Two of these cross the body of a welding clamp, one as the arm's pivot and one at its stop: 6,000 a year.
- They join two steel plates, each 6.4 mm thick, with 15.9 mm between them. The holes are reamed to 8.0 mm and chamfered, 0.5 mm at the plates' outer faces and 0.3 mm at the inner.
- Between the plates each passes through a hardened sleeve of 8.0 mm bore and 15.9 mm length, which it must clamp.
- The pivot carries up to 10 kN sideways, shared by the two plates. Movement there spoils the clamp's setting.
- A 5/16-24 lock nut, 6.7 mm high, goes on the far side; spanners are 1/2 inch.
- During assembly the second plate is lowered over the bolts' ends and must find its place on them.

An ordinary bolt would put its thread in the second plate and rattle in the hole. Here a shank ground to 7.98 mm fills both holes with 0.02 mm of play.

Measured from the head, the shear planes lie at 6.4 and 22.3 mm. The shank is 26.3 mm long, so it reaches 4 mm into the far plate and both planes cut full section: 10,000 / (2 × 50) = 100 MPa. It ends before the plate does, and the thread starts 0.7 mm inside the plate's outer face, so the nut can pull everything tight. The bolt is 38.1 mm long, enough to pass the nut by 2.7 mm.

A short cone below the shank leads the second plate on. The plate must first find the bolt's end, though. Left square at the full 7.94 mm, that would be only 0.06 mm under the hole, and the plate and the nut could catch on it. So the end has a 0.8 mm chamfer at 45°, down to 6.3 mm, which is below the thread's root. Beyond the nut, 1.9 mm of full thread remains.

At 6,000 a year, heading wire and rolling the thread wastes little steel. 23MnB4 heads well and hardens to grade 8.2; the shank is ground to size.

CAD program (build123d, mm):

```python
"""Fitted bolt."""

from math import sqrt
from build123d import *

BOLT_D = 7.94
FIT_PLAY = 0.02
FITTED_HOLE = 8
HEX_AF = 12.7
BOLT_HEAD_H = 5.2
CROSS_BOLT_L = 38.1
THREAD_BLANK_D, UNDER_HEAD_R = 7.25, 0.4  # a rolled 5/16-24 thread rises from this diameter
FITTED_D, FITTED_L = FITTED_HOLE - FIT_PLAY, 26.3  # the ground shank reaches 4 mm into the back plate
FITTED_CONE, FITTED_THREAD_L = 0.6, 10.1
HEX_CHAMFER = 0.7
END_CHAMFER = 0.8  # to below the thread's root
DOWN = (Align.CENTER, Align.CENTER, Align.MAX)


def turned(*points, mode=Mode.ADD):
    """A section of (radius, z) points, revolved about z."""
    section = Face(Wire.make_polygon([(r, 0, z) for r, z in points]))
    add(Solid.revolve(section, 360, Axis.Z), mode=mode)


def hexagon(height):
    """A 1/2 inch hexagon on z = 0 with its upper corners turned off."""
    flat, corner = HEX_AF / 2, HEX_AF / sqrt(3) + 0.1
    with BuildPart() as part:
        with BuildSketch():
            RegularPolygon(flat, 6, major_radius=False)
        extrude(amount=height)
        turned((0, 0), (corner, 0), (corner, height - HEX_CHAMFER), (flat - 0.1, height), (0, height), mode=Mode.INTERSECT)
    return part.part


def headed_bolt(shank_d, shank_l, length, thread_l):
    """A hexagon bolt along -z, with a plain shank and a rolled thread."""
    head, r, end = hexagon(BOLT_HEAD_H), BOLT_D / 2, thread_l - length
    with BuildPart() as bolt:
        add(head)
        Cylinder(shank_d / 2, shank_l, align=DOWN)
        fillet(bolt.edges().filter_by(GeomType.CIRCLE).filter_by_position(Axis.Z, 0, 0), UNDER_HEAD_R)
        turned((0, end), (r, end), (r, -length), (0, -length))
    return bolt.part


blank, neck = headed_bolt(FITTED_D, FITTED_L, CROSS_BOLT_L, FITTED_THREAD_L), THREAD_BLANK_D / 2
with BuildPart() as bolt:
    add(blank)
    # a cone leads the shank into its holes
    turned((0, -FITTED_L), (FITTED_D / 2, -FITTED_L), (neck, -FITTED_L - FITTED_CONE), (neck, -CROSS_BOLT_L), (0, -CROSS_BOLT_L))
    # the end finds the second plate's hole and the nut
    chamfer(bolt.edges().sort_by(Axis.Z)[0], END_CHAMFER)

result = bolt.part
```
